A pallet robot's upper cover, 1,430 x 1,550 mm with 130 mm corners, comes in two halves that slide on from the 1,430 mm sides. Each half needs a bottom that also shuts the electrics above off from dusty wheels below. Measure from the robot's centre: the half rests on two rails with M5 nuts 627 mm out to either end and 150 and 440 mm towards its side. Two 80 mm square posts, centred 500 and 525 mm out, stand in its way; behind them the rails close any slot. The electrics tray ends in an upright flange 372 mm out, 30 mm high, and a foam strip 900 mm long, 15 mm wide and 10 mm thick is to be squeezed to 7 mm against it. The rails are welded and may be 1 mm out of place. 200 a year.

The bottom is one piece of 1.5 mm DC01, laser-cut, with a single fold. Its outer edge follows the cover, 1,430 mm across with 130 mm corners, and it runs inward to 379 mm from the centre, over the wheels.

There it turns up by 24 mm. This lip carries the foam and stands 7 mm from the tray's flange, so sliding the half home squeezes the seal. The lip is 912 mm long, enough for the 900 mm strip.

The posts would block the way in, so two 88 mm wide slots open towards the middle. They leave 4 mm round each post, which lets little dust through.

At the ends the sheet is just a ledge, 100 mm wide, on the rails. The four screw holes are 8 mm for M5, so the half can shift 1.5 mm each way on rails that welding has moved; thick washers cover them.

The model, in CadQuery:

```python
"""Soffit."""

import cadquery as cq

HALF_DEPTH = 775  # for an 800 x 1200 pallet (EN 13698-1) between the two stops
COVER_T = 1.5
SEAM = 0.5  # each cover ends this far short of its joint
BODY_X = 715
BODY_R = 130
TUBE = 80
CASTOR_X = 500
CASTOR_Y = 525
LEDGE_X = 615
WAIST_SCREW_Y = (-440, -150, 150, 440)
SOFFIT_SCREW_X = 627
FLOAT_HOLE = 8
TRAY_Y = 372
SEAL_GAP = 7
SOFFIT_Y, SOFFIT_LIP, POST_PLAY = TRAY_Y + SEAL_GAP, 24, 4
SIDES = (1, -1)  # left (+Y), right


def rounded_plate(x, y, r):
    """A sheet with rounded corners, x and y being its half sizes."""
    return cq.Workplane("XY").rect(2 * x, 2 * y).extrude(COVER_T).edges("|Z").fillet(r)


def half_ring(outer, inner):
    """The near half of a flat ring between two rounded rectangles, each (x, y, r)."""
    far_half = (
        cq.Workplane("XY")
        .center(0, outer[1] - SEAM)
        .rect(3 * outer[0], 2 * outer[1])
        .extrude(COVER_T)
    )
    return rounded_plate(*outer).cut(rounded_plate(*inner)).cut(far_half)


def make_soffit():
    """It lies on the rails, whose top is z = 0, and runs on over the wheels to the tray, as the floor of the electrics' room; x = y = 0 is the robot's centre."""
    slot = TUBE / 2 + POST_PLAY
    soffit = half_ring((BODY_X, HALF_DEPTH, BODY_R), (LEDGE_X, SOFFIT_Y, 10))

    # the half slides in round the posts; behind them the rails close the slots
    edge = cq.Workplane("XY").center(0, -SOFFIT_Y).rect(2 * CASTOR_X, 20).extrude(COVER_T)
    soffit = soffit.cut(edge)
    post_slot = rounded_plate(slot, CASTOR_Y + slot - SOFFIT_Y, 6)
    for s in SIDES:
        soffit = soffit.cut(post_slot.translate((s * CASTOR_X, -SOFFIT_Y, 0)))

    # carries the seal
    r = 2  # inside radius of the bend
    bend = r + COVER_T
    lip = (
        cq.Workplane("YZ")
        .moveTo(-SOFFIT_Y - 20, 0)
        .lineTo(-SOFFIT_Y - bend, 0)
        .tangentArcPoint((-SOFFIT_Y, bend), relative=False)
        .lineTo(-SOFFIT_Y, SOFFIT_LIP)
        .lineTo(-SOFFIT_Y - COVER_T, SOFFIT_LIP)
        .lineTo(-SOFFIT_Y - COVER_T, bend)
        .tangentArcPoint((-SOFFIT_Y - bend, COVER_T), relative=False)
        .lineTo(-SOFFIT_Y - 20, COVER_T)
        .close()
        .extrude(CASTOR_X - slot, both=True)
    )
    soffit = soffit.union(lip)

    screw_holes = (
        cq.Workplane("XY")
        .pushPoints([(s * SOFFIT_SCREW_X, y) for s in SIDES for y in WAIST_SCREW_Y if y < 0])
        .circle(FLOAT_HOLE / 2)
        .extrude(5, both=True)
    )
    return soffit.cut(screw_holes)


result = make_soffit()
```
